We need the piece that closes the bottom of each cabinet leg and takes the levelling foot. The leg is a square steel tube, 40 x 40 mm outside, 2.5 mm wall, 4 mm outer corner radius. The foot's M16 stem comes up from below on the tube's axis and must be free to rise inside the tube; a 24 mm hexagon nut locks it from underneath. The machine weighs about 355 kg and may rock onto two feet, so allow 1.75 kN on one. Nothing may stick out past the tube's sides. The leg is coated after this piece is on. Dry indoor floor. Four a machine, 80 a year.

The stem pushes up along the tube's axis, so the piece is a flat plate across the tube's end with one M16 thread through its middle. I use S235, which welds to the leg and takes the same coat.

The outline copies the tube, 40 x 40 mm with 4 mm corners, so the plate itself doesn't stick out. The weld bead round the joint does, so it must be ground flush with the tube's sides before the leg is coated. Laser cutting gives that shape with no tooling.

Thickness follows from the thread. At 9.53 mm there are 9.53/2 = 4.8 turns. Taking half of the cylinder π x 14 x 9.53 as sheared metal, 1,750 N makes about 8 MPa. The tapped hole goes right through, so the stem can rise into the leg, and the flat underside gives the lock nut its seat.

CAD program (build123d, mm):

```python
"""Foot plate."""

from collections import namedtuple
from functools import cache
from math import radians, tan
from build123d import *

UP = (0, 0, 1)
DOWN = (0, 0, -1)
CUT = Mode.SUBTRACT
PLATE_10 = 9.53
PITCH = {3: 0.5, 4: 0.7, 5: 0.8, 6: 1, 8: 1.25, 10: 1.5, 12: 1.75, 16: 2}
DRILL_POINT = 118


def level(z, points):
    return [(x, y, z) for x, y in points]


TUBE = 40
TUBE_R = 4
Holes = namedtuple("Holes", "kind d at depth way blind head sunk cone", defaults=(DOWN, False, 0, 0, 0))


def tapped(size, at, depth, way=DOWN, blind=False):
    return Holes("tap", size, at, depth, way, blind)


def pilot(holes):
    """Diameter and full depth of the drill that goes before a tap or a reamer."""
    if holes.kind == "tap":
        return round(holes.d - PITCH[holes.d] + 0.01, 1), holes.depth + 3 * PITCH[holes.d] * holes.blind
    if holes.kind == "ream":
        return round(holes.d - (0.2 if holes.d < 13 else 0.5), 1), holes.depth + 2 * holes.blind
    return holes.d, holes.depth


CENTRE = [(0, 0)]
FOOT_PLATE_HOLES = {"stem": tapped(16, level(PLATE_10, CENTRE), PLATE_10)}


def boss(d, length, at=(0, 0, 0), way=UP, mode=Mode.ADD, to=None):
    """A cylinder, or a cone that ends at the diameter 'to'."""
    with Locations(Plane(origin=at, z_dir=way)):
        if to is None:
            Cylinder(d / 2, length, align=(Align.CENTER, Align.CENTER, Align.MIN), mode=mode)
        else:
            Cone(d / 2, to / 2, length, align=(Align.CENTER, Align.CENTER, Align.MIN), mode=mode)


def pad(width, height, zs, radius=0, at=CENTRE, mode=Mode.ADD):
    with BuildSketch(Plane.XY.offset(zs[0])) as outline:
        with Locations(*at):
            RectangleRounded(width, height, radius) if radius else Rectangle(width, height)
    extrude(outline.sketch, zs[1] - zs[0], mode=mode)


def drill(*groups):
    for holes in groups:
        core, reach = pilot(holes)
        for at in holes.at:
            boss(holes.d, holes.depth, at, holes.way, CUT)
            if holes.sunk:
                boss(holes.head, holes.sunk, at, holes.way, CUT)
            if holes.cone:
                boss(holes.cone, holes.cone / 2, at, holes.way, CUT, to=0)
            if holes.blind:
                boss(core, reach, at, holes.way, CUT)
                boss(core, core / 2 / tan(radians(DRILL_POINT / 2)), Vector(at) + Vector(holes.way) * reach, holes.way, CUT, to=0)


@cache
def make_foot_plate():
    with BuildPart() as piece:
        pad(TUBE, TUBE, (0, PLATE_10), TUBE_R)
        drill(*FOOT_PLATE_HOLES.values())
    return piece.part


result = make_foot_plate()
```
